- Covers the drives behind a disc tool magazine, on the right and above. Frame: x right, y rearward from the pot mouths, z up from the disc's axis; angles from +x toward +z.
- Front seat: a drum, Ø734, ending at y = 205, with M8 screws at y = 192, every 30° from -45° to 105°.
- At its foot, z = -312, the cam box reaches x = 188, and at z = -294 x = 194. Its oil sight glass faces right at y = 368, z = -130.
- A pane lies outside, from y = 257 to 399 and -34.5° to 10°, with M5 screws at y = 264 and 392, at -33.25°, -12.25° and 8.75°.
- An upright motor, Ø138, passes through the top at x = -30, y = 347. A lifting eye, DIN 580 M20, stands at x = -28, y = 238, on a seat at z = 355.
- The change arm sweeps below, its top at z = -355.5.
- Two pieces of 1.5 mm sheet are welded on inside: a rib, 14 mm deep, along the rear edge, and a gusset at y = 187, which closes the gap between drum and skirt.
- Chips, coolant mist, hands; no working load. 400 a year.

At 400 a year this is a sheet part: 1.5 mm DC01, laser-cut, rolled and bent once. Its rib and gusset are welded on before it is powder-coated.

It is rolled to 367 mm inside, so it laps 18 mm over the drum. Its six screw slots are open toward the front. With the screws only loosened and the lifting eye taken out, the cover slides back 12 mm, past the screw heads, and comes off.

The arc can't run on to the bottom. At z = -312 it would stand at x = 193, only 5 mm from the cam box, and at its lowest, z = -368.5, it would hang 13 mm into the arm's path. At -55.5° it therefore bends into an upright skirt at x = 206, which clears the box by 13 mm. The skirt ends at z = -343, 12.5 mm above the arm.

At the top, the sheet stops at 82.5°, 9 mm from the motor. Only a 20 mm strap goes on to the screw at 105°, and the lifting eye stays free behind it.

The opening under the pane is 112 mm wide and covers 39.5°, in line with the sight glass. The pane overlaps it by at least 15 mm all round.

CAD program (build123d, mm):

```python
"""Rear cover."""

import math
from build123d import *

def sin(angle):
    return math.sin(math.radians(angle))


def cos(angle):
    return math.cos(math.radians(angle))


def polar(radius, angle, about=(0, 0)):
    return about[0] + radius * cos(angle), about[1] + radius * sin(angle)


EDGE_BREAK = 0.3
SHEET = 1.5
SHROUD_R = 367
LIP_R = 348
COVER_R = SHROUD_R + SHEET
COVER_FRONT, COVER_BACK = 187, 445
COVER_FROM, COVER_TO = -55.5, 108
SKIRT_Z = -343
SKIRT_BEND = 3
SKIRT_CORNER = 5
MOTOR_NOTCH_Y, MOTOR_NOTCH_ANGLE = 207, 82.5  # also lets a DIN 580 M20 eye bolt turn
SEAM_Y, SEAM_HOLE = 192, 9
SEAM_ANGLES = range(-45, 226, 30)
WINDOW_T = 2
WINDOW_SCREW_Y, WINDOW_SCREW_ANGLES = (264, 392), (-33.25, -12.25, 8.75)
OPENING_Y, OPENING_ANGLES, WINDOW_HOLE = (272, 384), (-32, 7.5), 6  # behind the window
FRONT = (0, -1, 0)
HIGH = (Align.CENTER, Align.CENTER, Align.MAX)
CUT = Mode.SUBTRACT


def on_drum(radius, angle, y):
    """A place on a drum about y, looking outward; the angle runs from +x toward +z."""
    return Rot(0, 90 - angle, 0) * Pos(0, y, radius)


def within(frames, places):
    frames, places = [p if isinstance(p, list) else [p] for p in (frames, places)]
    return [frame * place for frame in frames for place in places]


HERE = Pos(0, 0, 0)
SEAM_SCREWS = [on_drum(COVER_R if a < COVER_TO else SHROUD_R, a, SEAM_Y) for a in SEAM_ANGLES]
WINDOW_SCREWS = [on_drum(COVER_R + WINDOW_T, a, y) for a in WINDOW_SCREW_ANGLES for y in WINDOW_SCREW_Y]


def facing(y):
    """A sketch plane seen from the front, with coordinates x and z."""
    return Plane.XZ.offset(-y)


def band(radii, ys, angles, mode=Mode.ADD):
    """Part of a ring about y."""
    with BuildSketch(facing(ys[1])) as section:
        with BuildLine():
            for radius in radii:
                CenterArc((0, 0), radius, angles[0], angles[1] - angles[0])
            for angle in angles:
                Line(polar(radii[0], angle), polar(radii[1], angle))
        make_face()
    extrude(section.sketch, ys[1] - ys[0], dir=FRONT, mode=mode)


def bore(places, d, depth):
    with Locations(*within(HERE, places)):
        Cylinder(d / 2, depth, align=HIGH, mode=CUT)


def sharp_edges(part, angle, hollow, among=None):
    """The hollow or the proud edges of a piece, at which its surface turns by more than an angle."""
    normals, chosen = {}, set(among or part.edges())
    for face in part.faces():
        for edge in (edge for edge in face.edges() if edge in chosen):
            normals.setdefault(edge, []).append(face.normal_at(edge @ 0.5))
    return ShapeList(edge for edge, (first, *second) in normals.items() if second and first.dot(second[0]) < cos(angle) and part.is_inside(edge @ 0.5 + (first - second[0]) * 0.1) == hollow)


def outside_corners(part, among=None):
    return sharp_edges(part, 50, hollow=False, among=among)


def slot(places, length, width, depth, mode=CUT):
    """A round-ended slot along each place's x, sunk below it."""
    with BuildSketch(*[Plane(p) for p in within(HERE, places)]) as section:
        SlotOverall(length, width)
    extrude(section.sketch, -depth, mode=mode)


def break_edges(part, seam=()):
    """Chamfers the cut edges on both faces of a cover, but for a seam that is welded."""
    chamfer([edge for edge in outside_corners(part) if edge.length > 1.1 * SHEET and edge not in seam], EDGE_BREAK)


bend = polar(COVER_R + SKIRT_BEND, COVER_FROM)
with BuildPart() as cover:
    with BuildSketch(facing(COVER_BACK)):
        with BuildLine():
            for radius, small in ((COVER_R, SKIRT_BEND), (SHROUD_R, SKIRT_BEND + SHEET)):
                CenterArc((0, 0), radius, COVER_FROM, COVER_TO - COVER_FROM)
                CenterArc(bend, small, 180 + COVER_FROM, -COVER_FROM)
                Line((bend[0] - small, bend[1]), (bend[0] - small, SKIRT_Z))
            Line((bend[0] - SKIRT_BEND, SKIRT_Z), (bend[0] - SKIRT_BEND - SHEET, SKIRT_Z))
            Line(polar(SHROUD_R, COVER_TO), polar(COVER_R, COVER_TO))
        make_face()
    extrude(amount=COVER_BACK - COVER_FRONT, dir=FRONT)
    fillet(cover.edges().filter_by(Axis.X).group_by(Axis.Z)[0].sort_by(Axis.Y)[-1], SKIRT_CORNER)
    band((LIP_R, COVER_R + 1), (MOTOR_NOTCH_Y, COVER_BACK), (MOTOR_NOTCH_ANGLE, COVER_TO + 1), CUT)
    break_edges(cover.part)
    band((LIP_R, COVER_R + 1), OPENING_Y, OPENING_ANGLES, CUT)
    bore(WINDOW_SCREWS, WINDOW_HOLE, 6)
    slot(within(SEAM_SCREWS, Pos(0, -5, 1) * Rot(0, 0, 90)), SEAM_HOLE + 10, SEAM_HOLE, 4)  # open to the front edge

result = cover.part
```
